On each side of a drone's nose camera, a fixed pivot must carry the camera housing while it tilts through 90°. Along the tilt axis from the camera's middle, the housing's side wall lies from 11 to 12.2 mm with a 5.2 mm round bore, and the bracket's cheek from 12.7 to 14.95 mm with a 5.35 mm square hole; the cheek's rounded front has a radius of 6.2 mm. The housing is already between the cheeks when the pivots go in. On the left, the servo inside the housing pushes against its pivot through a ten-tooth spline, 2.6 mm across, that runs from 8.9 to 11.6 mm out, with up to 20 mN·m; the servo's case ends at 8.6 mm, and the camera itself weighs only 8 g. The outside is in plain view, and one design should serve both sides, 400,000 pieces a year.

The pivot has to enter from outside, so everything inboard of the cheek must pass its 5.35 mm square hole. A 5 mm round journal does, followed by a 5.2 mm square that sits in the cheek and takes the servo's torque. Glue then only has to keep the piece from coming out.

The journal reaches in to 9 mm, right through the housing's wall, with 0.2 mm of play on diameter. Its end has a toothed socket 2.8 mm deep for the servo's spline. The socket is there on both sides, though only the left one uses it, so one mould makes every piece.

Outside, a 12.4 mm cap with a chamfered edge covers the hole and matches the cheek's rounded front. It is a hollow ABS moulding with a 1 mm rim, and a core pin runs up the stem so that the middle is not a solid lump. Where the stem meets the 1 mm face, its wall is still 1.6 mm thick at the flats and 2.5 mm at the corners, well over the 0.6 mm that would surely leave no mark, so a faint square can sink into the visible face. The mould therefore needs a matt, spark-eroded texture there, and the first mouldings must show that it hides the mark.

The part in build123d (millimetres):

```python
"""Camera cap. Drawn along z from the tilt axis's middle. Its journal carries the camera; on the left it also holds the servo's spline."""

import math
from build123d import *

THIN = 1.0  # the cap's rim and outer face
RIB_DRAFT = 0.8
LEAD_IN = 0.3
CAP_D, CAP_X, CAP_CHAMFER, CHEEK_X, JOURNAL_D, JOURNAL_X = 12.4, 19.6, 0.9, (12.6, 14.9), 5, 9
SPLINE_D = 2.6
SPLINE_X = 11.6


def outline(corners, plane=Plane.XY):
    """A flat face through corners (x, y) or (x, y, radius), looking along the plane's normal."""
    points = [Vector(*c[:2]) for c in corners]
    ends = []
    for i, p in enumerate(points):
        radius = corners[i][2] if len(corners[i]) > 2 else 0
        a, b = (points[i - 1] - p).normalized(), (points[(i + 1) % len(points)] - p).normalized()
        half = math.acos(max(-1, a.dot(b))) / 2
        run = radius / math.tan(half)
        ends.append((p + a * run, p + (a + b).normalized() * (radius / math.sin(half) - radius), p + b * run) if radius else (p,))
    edges = []
    for here, after in zip(ends, ends[1:] + ends[:1]):
        edges += [Edge.make_three_point_arc(*here)] if len(here) > 1 else []
        edges.append(Edge.make_line(here[-1], after[0]))
    face = Face(Wire(edges))
    return plane * (face if face.normal_at().Z > 0 else -face)


def level(z):
    return Plane.XY.offset(z)


def rect(x0, x1, y0, y1, radius=0):
    return [(x0, y0, radius), (x1, y0, radius), (x1, y1, radius), (x0, y1, radius)]


def inset(corners, by):
    """The same outline, moved inward."""
    points = [Vector(*c[:2]) for c in corners]
    way = math.copysign(1, sum(a.cross(b).Z for a, b in zip(points, points[1:] + points[:1])))
    out = []
    for i, p in enumerate(points):
        a, b = ((q - r).normalized() for q, r in ((p, points[i - 1]), (points[(i + 1) % len(points)], p)))
        normal = Vector(-a.Y - b.Y, a.X + b.X) * (way / (1 + a.dot(b)))
        radius = corners[i][2] if len(corners[i]) > 2 else 0
        out.append((*tuple(p + normal * by)[:2], radius and max(radius - by * math.copysign(1, way * a.cross(b).Z), 0.3)))
    return out


def stack(*layers, plane=Plane.XY):
    """A solid through outlines at heights: (z, corners), ..."""
    return Solid.make_loft([outline(corners, plane.offset(z)).outer_wire() for z, corners in layers], ruled=True)


def block(corners, z0, z1, draft=RIB_DRAFT, plane=Plane.XY):
    """A prism that has the outline at z0 and narrows toward z1."""
    if not draft:
        return Solid.extrude(outline(corners, plane.offset(z0)), plane.z_dir * (z1 - z0))
    return stack((z0, corners), (z1, inset(corners, abs(z1 - z0) * math.tan(math.radians(draft)))), plane=plane)


def pin(at, d, z0, z1, draft=RIB_DRAFT, plane=Plane.XY):
    """A round boss or core pin of diameter d at z0 that narrows toward z1."""
    foot = Plane(plane.from_local_coords((*at[:2], z0)), x_dir=plane.x_dir, z_dir=plane.z_dir * (z1 - z0))
    if not draft:
        return Solid.make_cylinder(d / 2, abs(z1 - z0), foot)
    return Solid.make_cone(d / 2, d / 2 - abs(z1 - z0) * math.tan(math.radians(draft)), abs(z1 - z0), foot)


def spigot(at, d, z0, z1, draft=RIB_DRAFT):
    """An upright pin with a lead-in at its tip."""
    tip, way = d / 2 - abs(z1 - z0) * math.tan(math.radians(draft)), math.copysign(LEAD_IN, z1 - z0)
    return Pos(*at[:2]) * Solid.revolve(outline([(0, z0), (d / 2, z0), (tip, z1 - way), (tip - LEAD_IN, z1), (0, z1)], Plane.XZ), 360, Axis.Z)


def polar(radius, angle):
    return radius * math.cos(math.radians(angle)), radius * math.sin(math.radians(angle))


def cap_key(more):
    """The square on a cap's journal that keeps it from turning in the cheek."""
    half = JOURNAL_D / 2 + 0.1 + more
    return rect(-half, half, -half, half, 0.5)


CAP_FOOT_X = CHEEK_X[1] + 0.12


def spline_corners(d):
    return [polar(d / 2 - 0.2 * (k % 2), k * 18) for k in range(20)]


r = CAP_D / 2
section = [(0, CAP_X), (r - 0.1 - CAP_CHAMFER, CAP_X), (r - 0.1, CAP_X - CAP_CHAMFER), (r, CAP_FOOT_X), (r - THIN, CAP_FOOT_X), (r - THIN - 0.1, CAP_X - 1.6), (r - THIN - 0.7, CAP_X - THIN), (0, CAP_X - THIN)]
with BuildPart() as cap:
    revolve(outline(section, Plane.XZ), Axis.Z)
    add(block(cap_key(0), CHEEK_X[0] + 0.1, CAP_FOOT_X, 0))
    add(block(cap_key(0), CAP_FOOT_X, CAP_X - 0.5, -RIB_DRAFT))
    add(spigot((0, 0), JOURNAL_D, CHEEK_X[0] + 0.1, JOURNAL_X, 0.5))
    extrude(outline(spline_corners(SPLINE_D + 0.06), level(JOURNAL_X)), amount=SPLINE_X - JOURNAL_X + 0.2, mode=Mode.SUBTRACT)
    add(pin((0, 0), SPLINE_D - 0.4, SPLINE_X, CAP_X - THIN - 0.3), mode=Mode.SUBTRACT)

result = cap.part
```
